Driven by a customer's 20-tooth pinion (module 1.75, 20 degrees, shifted +0.5) standing 115.5 mm off its axis, this gear turns the hollow input shaft of a robot reducer. It sits on an 86.06 mm seat against an 89 mm collar, in a band 8 mm high, with other shaft ends turning 13 mm below it. It carries 88 N m when speeding up and 168 N m in rare emergency stops at about 540 rpm; fitters handle it from both sides, and 400 are made a year.

Centre distance and pinion settle the teeth: 2 x 115.5 / 1.75 - 20 = 112, shifted -0.5 to balance the pinion. The wheel measures 197.75 mm over the tips.

It starts as a slice of tempered 42CrMo4 hollow bar, so little is cut from the middle. The bore is ground first and the teeth are hobbed from it, which keeps them running true. Induction hardening treats only the teeth.

The 86 mm bore is 0.06 mm under its seat. Heated to 150 °C it grows by about 0.13 mm and drops on. Four 4 mm pin holes, reamed in the seam afterwards, back up the shrink fit.

At 88 N m the tooth force is only 88 / 0.098 = 900 N, and in an emergency stop 168 / 0.098 = 1,714 N. That shears a 5.5 mm web by only 168,000 / (2 x 3.14 x 49² x 5.5) = 2 N/mm² at its inner edge, so the web can be thin. Recesses 0.5 mm deep above and 2 mm below leave 5.5 mm. The teeth are chamfered on both faces and the lower recess has broken rims, because hands reach both sides.

The model, in FreeCAD:

```python
"""Input wheel. The large wheel of the centre gear, which the host's pinion drives; it lies on z = 0."""

import math
import FreeCAD as App
import Part
from FreeCAD import Vector

CASE_H = 72.5
CASE_Z = 1.5  # the output flange stands this far out of the case
MODULE = 1.75
PRESSURE_ANGLE = 20
BACKLASH = 0.04  # off each tooth as hardened
TOOTH_CHAMFER = 0.3
ROOT_FILLET = 0.5
WHEEL_TEETH, WHEEL_SHIFT = 112, -0.5  # the host's pinion is shifted +0.5: with 20 teeth it stands 115.5 off the axis, at a contact ratio of 1.6
CASE_TOP = CASE_Z + CASE_H
WHEEL_TOP = CASE_TOP + 42
WHEEL_W = 8
WHEEL_RECESS_D, WHEEL_LAND_D, WHEEL_RECESS_H = 171.5, 98, 0.5
WHEEL_RECESS_R = 2
WHEEL_UNDERCUT_H = 2  # lightens the web from below
WHEEL_SEAT_D = 86
SHOULDER_Z = WHEEL_TOP + 1
KEYS = 4
KEY_D = 4
KEY_MOUTH_D, KEY_MOUTH_H = 4.6, 0.5
KEY_DRILL_D, KEY_DEPTH = 3.85, WHEEL_W + 0.5  # blind, with a flat floor in the collar
KEY_HOLE_D = KEY_D - 0.01  # N7, drilled and reamed in the seam with the wheel on
EDGE = 0.5
MOUTH = 0.3  # at the bore's upper edge
EDGE_BREAK = 0.3  # at the rims of the wheel's lower recess
DRILL_POINT = 140
WHEEL_TURN = 268.2
KEY_TURN = 265.5

ORIGIN, AXIS = Vector(0, 0, 0), Vector(0, 0, 1)


def polar(radius, angle):
    return radius * math.cos(math.radians(angle)), radius * math.sin(math.radians(angle))


def half_section(*corners):
    """The section of a turned piece from its corners: (diameter, z), or (diameter, z, chamfer)."""
    points = [Vector(d / 2, 0, z) for d, z, *_ in corners]
    outline = []
    for k, (d, z, *size) in enumerate(corners):
        if size:
            for neighbour in (points[k - 1], points[(k + 1) % len(points)]):
                outline.append(points[k] + (neighbour - points[k]).normalize() * size[0])
        else:
            outline.append(points[k])
    return Part.Face(Part.makePolygon(outline + outline[:1]))


def recess_section(floor, up):
    """The section of a recess with rounded floor corners, open upwards (up = 1) or downwards (up = -1)."""
    inner, outer, r = WHEEL_LAND_D / 2, WHEEL_RECESS_D / 2, WHEEL_RECESS_R
    bend = r * (1 - math.sqrt(0.5))
    a, b = Vector(inner, 0, floor + up * WHEEL_W), Vector(inner, 0, floor + up * r)
    c, d = Vector(inner + r, 0, floor), Vector(outer - r, 0, floor)
    e, f = Vector(outer, 0, floor + up * r), Vector(outer, 0, floor + up * WHEEL_W)
    return Part.Face(Part.Wire([
        Part.makeLine(a, b),
        Part.Arc(b, Vector(inner + bend, 0, floor + up * bend), c).toShape(),
        Part.makeLine(c, d),
        Part.Arc(d, Vector(outer - bend, 0, floor + up * bend), e).toShape(),
        Part.makeLine(e, f),
        Part.makeLine(f, a)]))


def key_hole():
    """A hole in the seam of wheel and tube; the wheel's top face is z = 0."""
    above, cone = SHOULDER_Z - WHEEL_TOP, KEY_MOUTH_H + (KEY_MOUTH_D - KEY_HOLE_D) / 2 / math.tan(math.radians(DRILL_POINT / 2))
    return half_section(
        (0, above), (KEY_MOUTH_D, above), (KEY_MOUTH_D, -KEY_MOUTH_H), (KEY_HOLE_D, -cone), (KEY_HOLE_D, -WHEEL_W),
        (KEY_DRILL_D, -WHEEL_W), (KEY_DRILL_D, -KEY_DEPTH), (0, -KEY_DEPTH)).revolve(ORIGIN, AXIS, 360)


def tip_d(teeth, shift):
    return MODULE * (teeth + 2 + 2 * shift)


def root_d(teeth, shift, module=MODULE):
    return module * (teeth - 2.5 + 2 * shift)


def flank(module, teeth, shift, pressure_angle, thinning, inner_d, outer_d, points=5):
    """Radius and angle from the tooth's middle of points up an involute flank."""
    alpha = math.radians(pressure_angle)
    base_r = module * teeth / 2 * math.cos(alpha)
    half = (math.pi / 2 + 2 * shift * math.tan(alpha) - thinning / module) / teeth + math.tan(alpha) - alpha
    radii = [(inner_d + (outer_d - inner_d) * k / (points - 1)) / 2 for k in range(points)]
    rolls = [math.acos(min(base_r / r, 1)) for r in radii]
    return [(r, math.degrees(half - math.tan(roll) + roll)) for r, roll in zip(radii, rolls)]


def tooth_gap(teeth, side, z, root_fillet):
    """The outline of the gap that follows the tooth on +x, at height z."""
    root_r = side[0][0]
    centre_r = root_r + root_fillet
    flanks, fillets, tips, roots = [], [], [], []
    for start, turn in ((0, 1), (360 / teeth, -1)):  # left, right
        curve = Part.BSplineCurve()
        curve.interpolate([Vector(*polar(r, start + turn * a), z) for r, a in side])
        # moves the fillet's centre along the root until it touches the flank
        angle = side[0][1]
        for _ in range(10):
            centre = Vector(*polar(centre_r, start + turn * angle), z)
            foot = curve.parameter(centre)
            touch = curve.value(foot)
            angle += math.degrees((root_fillet - centre.distanceToPoint(touch)) / centre_r)
        root = Vector(*polar(root_r, start + turn * angle), z)
        middle = centre + ((touch + root) * 0.5 - centre).normalize() * root_fillet
        flanks.append(curve.toShape(foot, curve.LastParameter))
        fillets.append(Part.Arc(touch, middle, root).toShape())
        tips.append(curve.value(curve.LastParameter))
        roots.append(root)
    floor = Part.Arc(roots[1], Vector(*polar(root_r, 180 / teeth), z), roots[0]).toShape()
    return Part.Wire([flanks[0], Part.makeLine(tips[0], tips[1]), flanks[1], fillets[1], floor, fillets[0]])


def spur_flank(teeth, shift, back=0):
    """A flank of a spur gear from its root to past its tip, set back into the tooth."""
    return flank(MODULE, teeth, shift, PRESSURE_ANGLE, BACKLASH + 2 * back / math.cos(math.radians(PRESSURE_ANGLE)), root_d(teeth, shift) - 2 * back, tip_d(teeth, shift) + 0.4)


def chamfered_gap(teeth, shift, width, both=False):
    """One gap of a spur gear that lies on z = 0, chamfered all along its upper edge, or along both."""
    side, opened = (spur_flank(teeth, shift), ROOT_FILLET), (spur_flank(teeth, shift, 2 * TOOTH_CHAMFER), ROOT_FILLET + TOOTH_CHAMFER)
    lower = [(-TOOTH_CHAMFER, opened), (TOOTH_CHAMFER, side)] if both else [(-1, side)]
    upper = [(width - TOOTH_CHAMFER, side), (width + TOOTH_CHAMFER, opened)]
    return Part.makeLoft([tooth_gap(teeth, points, z, root) for z, (points, root) in lower + upper], True, True)


tip = tip_d(WHEEL_TEETH, WHEEL_SHIFT)
section = half_section((WHEEL_SEAT_D, 0, EDGE), (tip, 0, TOOTH_CHAMFER), (tip, WHEEL_W, EDGE), (WHEEL_SEAT_D, WHEEL_W, MOUTH))
# a recess in each face
recesses = [recess_section(WHEEL_W - WHEEL_RECESS_H, 1), recess_section(WHEEL_UNDERCUT_H, -1)]
# breaks the rims of the lower one
rims = half_section(
    (WHEEL_LAND_D - 2 * EDGE_BREAK, 0), (WHEEL_RECESS_D + 2 * EDGE_BREAK, 0),
    (WHEEL_RECESS_D - 2 * EDGE_BREAK, 2 * EDGE_BREAK), (WHEEL_LAND_D + 2 * EDGE_BREAK, 2 * EDGE_BREAK))
section = section.cut(recesses + [rims]).Faces[0]

# the turned faces start and end in a key hole, so that their seam is cut away
key_angle = KEY_TURN - WHEEL_TURN
wheel = section.revolve(ORIGIN, AXIS, 360).rotated(ORIGIN, AXIS, key_angle)

hole = key_hole().translated(Vector(-WHEEL_SEAT_D / 2, 0, WHEEL_W))
wheel = wheel.cut([hole.rotated(ORIGIN, AXIS, key_angle + 360 / KEYS * k) for k in range(KEYS)])

gap = chamfered_gap(WHEEL_TEETH, WHEEL_SHIFT, WHEEL_W, both=True)
wheel = wheel.cut([gap.rotated(ORIGIN, AXIS, 360 / WHEEL_TEETH * k) for k in range(WHEEL_TEETH)])

result = wheel
Part.show(result)
```
